This plate holds the socket through which a laboratory robot gets 24 V and data. Datum: the socket's centre on the outer face of the base's rim, x along the rim, y up.

- The rim's face is flat over x ±36, from y −15 to +14. It has two M3 threads at x ±26.5, y 0.
- Behind it a wire duct opens over x ±21, from y −11 to the rim's top edge.
- A turntable passes overhead at y 15.
- The socket is a 15-pin D-sub put in from the rear. Its shell needs an opening of 28.8 x 11.4 mm, its flange is 39.2 x 12.5 mm, and its M3 jack screws stand at x ±16.65.

Plugging and unplugging load it with up to 50 N. It gets wiped with 70% ethanol. We need 200 a year.

The plate bridges the duct and takes the plug's force to two screws. It is flat, so it is laser-cut from 1.5 mm 5052-H32, tumbled and anodised, and needs no tool.

At 63 x 25 mm it laps the duct by 10.5 mm on each side and 1.5 mm below, and stays 2.5 mm under the turntable. A 1.5 mm gap remains at the rim's top edge.

Half the 50 N acts at each jack screw, 9.85 mm from the fixing screw: 246 N mm. Beside the opening 13.6 mm of width is left, with a section modulus of 5.1 mm³, so the stress is 48 MPa.

Separate jack-screw holes would leave webs under 1 mm beside the opening. One 3.4 mm slot through both positions removes them. The corners have a 2 mm radius.

CAD program (CadQuery, mm):

```python
"""Socket plate."""

import cadquery as cq

CLEARANCE = {1.6: 1.8, 2: 2.4, 2.5: 2.9, 3: 3.4, 4: 4.5, 5: 5.5}


def both_sides(*spots):
    return [(s * x, y) for x, y in spots for s in (1, -1)]


JACKS = both_sides((16.65, 0))

# D-sub, 15 pins, mounted from the rear: 28.8 x 11.4
opening = (
    cq.Workplane("XY")
    .polyline([(13.05, -5.7), (15.05, 5.7), (-15.05, 5.7), (-13.05, -5.7)])
    .close()
    .extrude(1.5)
    .edges("|Z")
    .fillet(3.3)
)
slot = cq.Workplane("XY").slot2D(2 * JACKS[0][0] + CLEARANCE[3], CLEARANCE[3]).extrude(1.5)
screw_holes = cq.Workplane("XY").pushPoints(both_sides((26.5, 0))).circle(CLEARANCE[3] / 2).extrude(1.5)

plate = (
    cq.Workplane("XY")
    .rect(63, 25)
    .extrude(1.5)
    .edges("|Z")
    .fillet(2)
    .cut(opening)
    .cut(slot)
    .cut(screw_holes)
)

result = plate
```
